People and small tractors pull and steer a 640 kg machine by its drawbar, whose long middle member is wanted here, 150 a year. With x from the hinge axis, a 40 mm round cross bar lies on that axis at a right angle to the member, and a solid end piece 38 mm across, which carries handle and eye, begins at x = 747 mm. The pull reaches 3 kN along the member, a person steering adds 300 N sideways at the far end of the eye, 934 mm from the hinge, and the bar drops to the floor when let go.

Pulling is easy: 3 kN on 427 mm² of tube is 7 MPa. Steering sets the section. Next to the hinge, 300 N × 914 mm = 274 N m on a modulus of 3,290 mm³ gives 83 MPa, about a third of the yield stress of S235.

So the member is round tube, 38 mm across with a 4 mm wall. It matches the end piece, resists a push from any side, and stays light for the person who lifts it.

The hinge end is notched to the 40 mm cross bar, so the weld follows a close saddle at both sides. At the top and bottom the tube starts square at x = 10 mm: the inner part of its wall still meets the bar, but its outer edge stands up to 3.8 mm off, a groove that the weld must fill. The other end is cut square at 747 mm for the end piece. Sawing and one cross cut make the part.

CAD program (OpenSCAD, mm):

```openscad
// Towbar.

$fn = 96;

TUBE_WALL = 4;
BAR_D = 38;
KNUCKLE_D = 40;
BAR_L = 747;

module bar() {
    translate([10, 0, 0])
        rotate([0, 90, 0])
            linear_extrude(height = BAR_L - 10)
                difference() {
                    circle(d = BAR_D);
                    circle(r = BAR_D / 2 - TUBE_WALL);
                }
}

module knuckle() {
    rotate([90, 0, 0])
        cylinder(d = KNUCKLE_D, h = 2 * BAR_D, center = true);
}

difference() {
    bar();
    knuckle();
}
```
